The sheet-metal surround of a fireplace insert needs a neat bar along its top edge, 1118 mm long overall, that meets an upright bar at each end in a clean corner. Measured from the bar's outer edge and front, the masonry is 35 mm back. The sheet's edge lies 2 mm in, with a flange running back to 33.4 mm; the sheet's face is 15 mm back there and 13.4 mm back at 29 mm in. Flat corner brackets, 3 mm thick and 24.6 mm wide, have to slide into the ends and be clamped by screws, unseen from the front. Spring clips made for a 1.6 mm edge hold the bar on the sheet. The uprights, 737 mm long, share its section, and 2,000 surrounds are made a year.

Three bars per surround make about 5 km of one section a year, enough to pay for an extrusion die. The alloy is 6063-T6. The section is open towards the sheet, so the die needs no core.

It is 29 mm wide and 35 mm deep, with 1.6 mm walls and a 2 mm front that carries a raised band 7 mm wide. The front lip ends 13.2 mm back, just ahead of the sheet's face. A back lip 15 mm long and 1.6 mm thick passes behind the flange and takes the clips.

Two ribs, 7 mm back, form a pocket 25.8 mm wide and 4 mm deep for the brackets. That leaves 0.6 mm at each edge, and 1 mm in depth for the screws to push across. Both ends are mitred at 45 degrees, so the band runs round the corner.

The model, in OpenSCAD:

```openscad
// Top trim, drawn standing on its left end: z runs along the bar, x inward from its outer edge, y back from its front.

$fn = 96;

FACE_X = 559;
TRIM_W = 29;
TRIM_D = 35;
TRIM_BAND = 7;
TRIM_LIP = 13.2;
TRIM_BACK = 15;
TRIM_T = 1.6;
RIB_Y = 7;

length = 2 * FACE_X;
eps = 0.1;

// Inward from the outer face, and back from the front; two ribs hold the corner bracket
module trim_section() {
    t = TRIM_T;
    w = TRIM_W;
    rib = RIB_Y;
    polygon([
        [0, 0], [TRIM_BAND, 0], [TRIM_BAND, 1], [w, 1], [w, TRIM_LIP], [w - t, TRIM_LIP],
        [w - t, rib + t], [w - 5, rib + t], [w - 5, rib], [w - t, rib], [w - t, 3],
        [t, 3], [t, rib], [5, rib], [5, rib + t], [t, rib + t],
        [t, TRIM_D - t], [TRIM_BACK, TRIM_D - t], [TRIM_BACK, TRIM_D], [0, TRIM_D]
    ]);
}

// 45 degree mitres at both ends; their planes meet halfway along the bar, FACE_X in from its outer edge
module mitres() {
    rotate([90, 0, 0])
        linear_extrude(height = 4 * TRIM_D, center = true)
            polygon([[-eps, -eps], [FACE_X, FACE_X], [-eps, length + eps]]);
}

intersection() {
    translate([0, 0, -eps])
        linear_extrude(height = length + 2 * eps)
            trim_section();
    mitres();
}
```
